On the outside of a robot's arm a cable bundle 20 mm thick dips into a channel 44 mm wide, and it needs a cover that keeps it there and shields it where it comes out. Heights count from the arm's flat face and lengths from its lower joint: the bundle's centre lies 11 mm below the face from 160 to 222 mm and climbs to 14 mm above it by 140 and 244 mm, where clamps 28 mm high and 16 mm wide hold it at 122 and 262 mm. M5 threads wait 31 mm either side of the middle at 178 and 204 mm; the arm swings fast and gets knocked, and the plant buys 400 a year.

The cover has to bridge the channel, then open out with the bundle at both ends. One strip of 2 mm DC01 does this with four bends. It is laser-cut, deburred and powder-coated.

The flat middle is 46 mm long and 80 mm wide, so it rests on the arm beside the channel and takes four M5 screws. Wings of 46 mm rise at 55 deg, a little steeper than the bundle, which passes about 1 mm clear of the sheet at the closest. The wings end 38 mm above the face.

From there lips of 16 mm run parallel to the arm. They reach just over the clamps, about 10 mm clear of their tops, so the bundle is covered up to where it is gripped and never meets a cut edge.

The model, in CadQuery:

```python
"""Harness guard. x runs across the arm, z up from its lower joint, and y out of its flat face, which lies at y = 130."""

import math
import cadquery as cq


def polar(radius, angle, centre=(0, 0)):
    return (centre[0] + radius * math.cos(math.radians(angle)), centre[1] + radius * math.sin(math.radians(angle)))


CLEAR = {5: 5.5}
ARM = dict(outer=130)
GUARD = dict(half=40, thick=2, flat=(168, 214), angle=55, wing=46, lip=16, screws=[(x, z) for x in (-31, 31) for z in (178, 204)])


def guard_path():
    """(y, z) of the guard's face toward the arm, from its upper lip down."""
    out, along = polar(GUARD["wing"], 90 - GUARD["angle"])
    low, high = GUARD["flat"]
    outer, lip = ARM["outer"], GUARD["lip"]
    return [(outer + out, high + along + lip), (outer + out, high + along), (outer, high), (outer, low), (outer + out, low - along), (outer + out, low - along - lip)]


# The outer face: each bend moves along z so that the wings keep the sheet's thickness
near = guard_path()
shift = GUARD["thick"] * math.tan(math.radians(GUARD["angle"] / 2))
far = [(y + GUARD["thick"], z + dz) for (y, z), dz in zip(near, (0, -shift, -shift, shift, shift, 0))]

guard = (
    cq.Workplane("YZ")
    .polyline(near + far[::-1])
    .close()
    .extrude(GUARD["half"], both=True)
)

# Inside of the bends, then outside
guard = guard.edges("|X and (not (<Y or >Y or <Z or >Z))").fillet(GUARD["thick"])
guard = guard.edges("|X and (<Y or >Y) and (not (<Z or >Z))").fillet(2 * GUARD["thick"])

# Screw holes
screws = (
    cq.Workplane("XZ", origin=(0, ARM["outer"] + GUARD["thick"], 0))
    .pushPoints(GUARD["screws"])
    .circle(CLEAR[5] / 2)
    .extrude(GUARD["thick"])
)

result = guard.cut(screws)
```
